We need something to limit a tool head's lengthwise travel on its dovetail to 12 mm. It must also come out by hand, so the head can be slid off for cleaning.

The datum is the outer side face of the slide that guides the head. A tapped M4 hole goes in from there, square to the travel, and opens into the dovetail groove. The head's dovetail begins 17.3 mm in and has a slot 5 mm wide and 16 long, with its floor 21 mm in. The hole lies over the slot. An operator who winds the feed screw on at the end of travel can press with 300 N. It works dry, among grit. The machine has one, so 1,000 a year.

The slot is 16 mm long, so a 4 mm pin running in it gives exactly the 12 mm asked. The M4 thread itself can be that pin. It is 20.5 mm long under its shoulder, which puts 3.2 mm of it in the slot and keeps the tip 0.5 mm off the floor, so tightening never jams the head.

The end load bends the thread where it leaves the slide: 300 N x 1.6 mm on a 3.1 mm core is about 160 MPa, with 40 MPa of shear. Free-cutting steel bears that.

A 7 mm shoulder seats on the slide's side. The knurled head is 14 mm across and 8 long, so no tool is needed to take it out. A run-out groove under the shoulder lets it seat square. The piece is turned, knurled and threaded from bar in one chucking, and blackened.

The part in OpenSCAD (millimetres):

```openscad
// Slide stop. The shoulder bears on z = 0.

$fn = 96;

PITCH = 0.7;  // M4
HEAD_HALF = 28;
LONG_SLOT_Y = 7;
eps = 0.01;

// The outlines below are half sections (radius, z), to be revolved about z.

// A ring or plug with its outer edges broken.
module ring(outside, bore, z0, z1, edge = 0.4) {
    r = outside / 2;
    polygon([
        [bore / 2, z0], [r - edge, z0], [r, z0 + edge],
        [r, z1 - edge], [r - edge, z1], [bore / 2, z1]
    ]);
}

// Round a shaft of diameter d; its side at z1 may slope outward by flank.
module groove(d, depth, z0, z1, flank = 0) {
    r = d / 2;
    polygon([
        [r - depth, z0], [r + eps, z0],
        [r + eps, z1 + flank * (depth + eps) / depth], [r - depth, z1]
    ]);
}

// The run-out of an outside thread that lies that way from its shoulder.
module relief(d, pitch, shoulder, way) {
    groove(d, 0.75 * pitch, shoulder, shoulder + way * max(1, 1.5 * pitch), way * 0.75 * pitch);
}

module screw() {
    rotate_extrude()
        difference() {
            union() {
                ring(4, 0, LONG_SLOT_Y + 0.5 - HEAD_HALF, 1, 0.5);
                ring(7, 0, 0, 4);
                ring(14, 0, 3, 11, 0.8);
            }
            relief(4, PITCH, 0, -1);
        }
}

screw();
```
